This part holds two cameras on the tilt motor of a stabilised mount. Datum: tilt axis along x, y forward, z up, camera level.
- Motor face at x = -51: four M3 on a 28 circle; a lead passes its 13 mm hollow shaft and needs a rubber grommet for a 12 mm hole in 1.2 mm of wall.
- Camera: 103 x 36 x 63 mm, underside at z = -26.5, 1/4-20 UNC socket at (46.5, -8), body from x = -15.5 to 87.5. It must shift at least 5 mm fore and aft for balance.
- Thermal core: underside at the same height, M2 threads at x = -28, y = ±8.
- A fixed stop pin, 6 across, lies parallel to the axis at y = 27, up to x = -48. It must be met at 95° down and 35° up.
- 0.4 kg, 3 g in landing. Stiffness matters most: flexing blurs pictures.
- One a drone, 30 a year.

The cameras hang from one side: 0.4 kg at 3 g, 87 mm from the motor, gives about 1 N m. Strength is easy; stiffness asks for depth where the bending is greatest. The tray is therefore 11.5 mm deep at its root and tapers to 5 under the camera's screw.

Solid, that would be heavy. Pockets from below leave a 1.2 mm skin, a rim and two diagonal ribs of 1.6 mm, which take the twist. The upright is 8.5 mm thick, full round the motor's screws and recessed to 1.2 for the grommet.

I mill it from 6061 angle, so upright and tray are one piece with no joint to flex, and each leg is worked from outside.

The upright's front edge, 19.1 mm from the axis, meets the pin at 35° up; an ear meets it at 95° down. A slot of 20 x 6.6 lets the camera shift 6.7 mm each way.

The model, in FreeCAD:

```python
"""Cradle. An angle with its inner corner on the y axis: the ribbed tray lies under z = 0, and the upright stands on the tilt motor. The origin here is the brief's x = -42.5, y = 0, z = -26.5; the axes point the same way."""

import math
import FreeCAD as App
import Part
from FreeCAD import Vector

M2_CLEAR = 2.4
M3_CLEAR = 3.4
LEAD_IN, SPACER_D = 0.5, 6
TILT_RANGE = (-95, 35)
STOP_R = 27
GIMBAL_MOTOR_H = 24
GIMBAL_PCD = 28
CORNER_ROUND = 4
GROMMET_HOLE = 12
TILT_OUT = -75
TILT_FACE = TILT_OUT + GIMBAL_MOTOR_H
RIB_W, POCKET_ROUND = 1.6, 2.5
TRAY_Z, TRAY_END, TRAY_HALF, TRAY_DEPTH, CAMERA_SLOT = -26.5, 86, 14, (11.5, 5), (20, 6.6)  # the tray is deepest at its root
UPRIGHT_T, UPRIGHT_HALF, UPRIGHT_RECESS, EAR_TOP, EAR_WIDE = 8.5, 14.5, 19, 30, 5
CRADLE_FLOOR, TRAY_SHOULDER, TRAY_KNEE, CAMERA_PAD = 1.2, -25, -10, 14
CAMERA_Y = -8
LENS_X = 46.5
THERMAL_X = -28
THERMAL_PITCH = 16


def polar(radius, angle):
    return Vector(radius * math.cos(math.radians(angle)), radius * math.sin(math.radians(angle)), 0)


def circle_of(pcd, start=45):
    return [polar(pcd / 2, start + 90 * k) for k in range(4)]


def stop_edge(angle):
    """How far from the tilt axis a straight edge lies that meets the stop pin after turning so far."""
    return STOP_R * math.cos(math.radians(angle)) - SPACER_D / 2


def polygon(points):
    return Part.Face(Part.makePolygon(points + points[:1]))


def disc(radius, centre=Vector(0, 0, 0)):
    return Part.Face(Part.Wire(Part.makeCircle(radius, centre)))


def rounded(corners):
    """A face in XY from corners (x, y, radius); a radius of 0 leaves the corner sharp."""
    points = [Vector(x, y, 0) for x, y, r in corners]
    bends = []
    for i, (x, y, r) in enumerate(corners):
        p = points[i]
        if r == 0:
            bends.append((p, None, p))
            continue
        a = (points[i - 1] - p).normalize()
        b = (points[(i + 1) % len(points)] - p).normalize()
        half = a.getAngle(b) / 2
        trim = r / math.tan(half)
        middle = p + (a + b).normalize() * (r / math.sin(half) - r)
        bends.append((p + a * trim, middle, p + b * trim))
    edges = []
    for i, (start, middle, end) in enumerate(bends):
        if middle is not None:
            edges.append(Part.Arc(start, middle, end).toShape())
        edges.append(Part.LineSegment(end, bends[(i + 1) % len(bends)][0]).toShape())
    return Part.Face(Part.Wire(edges))


def rounded_rectangle(x, y, width, height, r):
    return rounded([(x, y, r), (x + width, y, r), (x + width, y + height, r), (x, y + height, r)])


TRAY_ROOT = TILT_FACE + UPRIGHT_T
TRAY_REAR, TRAY_FORE, CRADLE_FRONT = CAMERA_Y - TRAY_HALF, CAMERA_Y + TRAY_HALF, stop_edge(TILT_RANGE[1])
TRAY_PAD = (LENS_X - TRAY_ROOT - CAMERA_PAD / 2, LENS_X - TRAY_ROOT + CAMERA_PAD / 2)
CRADLE_FACE = App.Placement(Vector(-UPRIGHT_T, 0, -TRAY_Z), App.Rotation(Vector(0, -1, 0), Vector(0, 0, 1), Vector(-1, 0, 0), "ZXY"))


def tray_outline():
    end, shoulder = TRAY_END - TRAY_ROOT, TRAY_SHOULDER - TRAY_ROOT
    return rounded([
        (-UPRIGHT_T, TRAY_REAR, 0),
        (end, TRAY_REAR, CORNER_ROUND),
        (end, TRAY_FORE, CORNER_ROUND),
        (TRAY_PAD[0], TRAY_FORE, 10 * CORNER_ROUND),
        (shoulder, CRADLE_FRONT, 10 * CORNER_ROUND),
        (-UPRIGHT_T, CRADLE_FRONT, 0),
    ])


def tray_pockets():
    """Under the tray, between a rim and two diagonal ribs, which take the camera's twist."""
    knee, root = Vector(TRAY_KNEE - TRAY_ROOT, TRAY_REAR + RIB_W / 2, 0), RIB_W / 2 - UPRIGHT_T
    pockets = polygon([
        Vector(-UPRIGHT_T, TRAY_REAR, 0),
        Vector(TRAY_PAD[0] + RIB_W, TRAY_REAR, 0),
        Vector(TRAY_PAD[0] + RIB_W, TRAY_FORE, 0),
        Vector(TRAY_SHOULDER - TRAY_ROOT, CRADLE_FRONT - LEAD_IN, 0),
        Vector(-UPRIGHT_T, CRADLE_FRONT, 0),
    ]).makeOffset2D(-RIB_W, join=2)
    for a, b in (
        (Vector(root, CRADLE_FRONT - RIB_W / 2, 0), knee),
        (knee, Vector(TRAY_PAD[0] + RIB_W, TRAY_FORE - RIB_W / 2, 0)),
    ):
        side = (b - a).normalize().cross(Vector(0, 0, 1)) * (RIB_W / 2)
        pockets = pockets.cut(polygon([a + side, b + side, b - side, a - side]))
    return [rounded([(v.X, v.Y, POCKET_ROUND) for v in face.OuterWire.OrderedVertexes]) for face in pockets.Faces]


def tray_openings():
    """A slot fore and aft for a 1/4-20 UNC screw, and a window beyond it."""
    x, r = LENS_X - TRAY_ROOT, CAMERA_SLOT[1] / 2
    low, high = CAMERA_Y - CAMERA_SLOT[0] / 2, CAMERA_Y + CAMERA_SLOT[0] / 2
    slot = Part.Face(Part.Wire([
        Part.Arc(Vector(x - r, low + r, 0), Vector(x, low, 0), Vector(x + r, low + r, 0)).toShape(),
        Part.LineSegment(Vector(x + r, low + r, 0), Vector(x + r, high - r, 0)).toShape(),
        Part.Arc(Vector(x + r, high - r, 0), Vector(x, high, 0), Vector(x - r, high - r, 0)).toShape(),
        Part.LineSegment(Vector(x - r, high - r, 0), Vector(x - r, low + r, 0)).toShape(),
    ]))
    width, height = TRAY_END - TRAY_ROOT - TRAY_PAD[1] - 2 * RIB_W, 2 * TRAY_HALF - 4 * RIB_W
    window = rounded_rectangle(TRAY_PAD[1], CAMERA_Y - height / 2, width, height, CORNER_ROUND)
    return [slot, window]


def core_screws():
    return [Vector(THERMAL_X - TRAY_ROOT, side * THERMAL_PITCH / 2, 0) for side in (-1, 1)]


def upright_outline():
    """Seen from the tilt motor, about its axis. The front edge and the ear meet the tilt stop."""
    half, ear, foot = UPRIGHT_HALF, -stop_edge(TILT_RANGE[0]), TRAY_Z - TRAY_DEPTH[0]
    return rounded([
        (-CRADLE_FRONT, foot, 0),
        (-TRAY_REAR, foot, 0),
        (-TRAY_REAR, TRAY_Z + CORNER_ROUND, 0),
        (half, half, 0),
        (ear + EAR_WIDE, EAR_TOP, RIB_W),
        (ear, EAR_TOP, RIB_W),
        (ear, half, POCKET_ROUND),
        (-half, half, CORNER_ROUND),
        (-CRADLE_FRONT, -half / 2, 0),
    ])


def upright_pockets():
    """A recess for the grommet, and a pocket under the motor's screws."""
    return [
        disc(UPRIGHT_RECESS / 2),
        rounded_rectangle(RIB_W - CRADLE_FRONT, TRAY_Z, CRADLE_FRONT - TRAY_REAR - 3 * RIB_W, -TRAY_Z - UPRIGHT_HALF, POCKET_ROUND),
    ]


def on_cradle_face(face, depth):
    """Extrude a face drawn about the tilt axis from the motor's side into the upright."""
    return face.extrude(Vector(0, 0, -depth)).transformed(CRADLE_FACE.toMatrix())


tray, upright, pockets, openings, recesses, (root, tip) = tray_outline(), upright_outline(), tray_pockets(), tray_openings(), upright_pockets(), TRAY_DEPTH

cradle = tray.extrude(Vector(0, 0, -root))
under = polygon([
    Vector(0, -3 * TRAY_HALF, -root),
    Vector(TRAY_END - TRAY_ROOT, -3 * TRAY_HALF, -root),
    Vector(TRAY_END - TRAY_ROOT, -3 * TRAY_HALF, -tip),
    Vector(TRAY_PAD[0], -3 * TRAY_HALF, -tip),
]).extrude(Vector(0, 6 * TRAY_HALF, 0))
cradle = cradle.cut(under)
cradle = cradle.fuse(on_cradle_face(upright, UPRIGHT_T)).removeSplitter()

for pocket in pockets:
    cradle = cradle.cut(pocket.translated(Vector(0, 0, -CRADLE_FLOOR)).extrude(Vector(0, 0, -root)))
for opening in openings + [disc(M2_CLEAR / 2, p) for p in core_screws()]:
    cradle = cradle.cut(opening.extrude(Vector(0, 0, -root)))
for recess in recesses:
    cradle = cradle.cut(on_cradle_face(recess, UPRIGHT_T - CRADLE_FLOOR))
for hole in [disc(GROMMET_HOLE / 2)] + [disc(M3_CLEAR / 2, p) for p in circle_of(GIMBAL_PCD)]:
    cradle = cradle.cut(on_cradle_face(hole, UPRIGHT_T))

result = cradle.removeSplitter()
Part.show(result)
```
